A steel core of about 0.7 kg must float in its plastic case without being squeezed, because stress spoils its magnetic quality. We need the cushion that goes between each flat side of the core and the case's floor.

The core's flat side is a rounded rectangular ring: eye 154.5 x 76 mm with 8 mm corners, 9 mm wide all round. The gap from core to floor is 0.7 mm when the case is shut. At the floor, the case's room is 9.7 mm wide, centred on the core's 9 mm, and its inside corners are rounded at 0.8 mm. The cushion must stay in place while the core is lowered onto it. Later the whole assembly is cast in resin and cured at 140 °C. Two go in each unit, so 10,000 a year.

Closed-cell silicone foam stands the 140 °C cure and stays soft. A 1 mm sheet squeezed into the 0.7 mm gap is compressed by 30%, so it takes up small errors in the core and case without pressing hard.

The ring follows the core but is 8 mm wide, set in 0.5 mm from both of the core's edges. That leaves about 0.85 mm to each wall at the floor, so the foam lies flat and does not climb the 0.8 mm corner radius.

It is cut in one piece from self-adhesive sheet on a steel-rule die. The adhesive holds it to the floor while the core goes in. An 8 mm web is wide enough to handle without tearing, and the plain flat outline needs only a cheap die.

The part in CadQuery (millimetres):

```python
"""Foam ring. Drawn free; the case squeezes it onto the core's flat side."""

import cadquery as cq

CORE_W, CORE_H, CORE_R = 154.5, 76, 8  # the core's eye
CORE_BUILD = 9
FOAM_T = 1
FOAM_INSET = 0.5


def rounded_plate(offset):
    """A flat plate that follows the core, its edge measured out from the core's eye."""
    return (
        cq.Workplane("XY")
        .rect(CORE_W + 2 * offset, CORE_H + 2 * offset)
        .extrude(FOAM_T)
        .edges("|Z")
        .fillet(CORE_R + offset)
    )


def ring(inner, outer):
    """A flat ring that follows the core, its edges measured out from the core's eye."""
    return rounded_plate(outer).cut(rounded_plate(inner))


result = ring(FOAM_INSET, CORE_BUILD - FOAM_INSET)
```
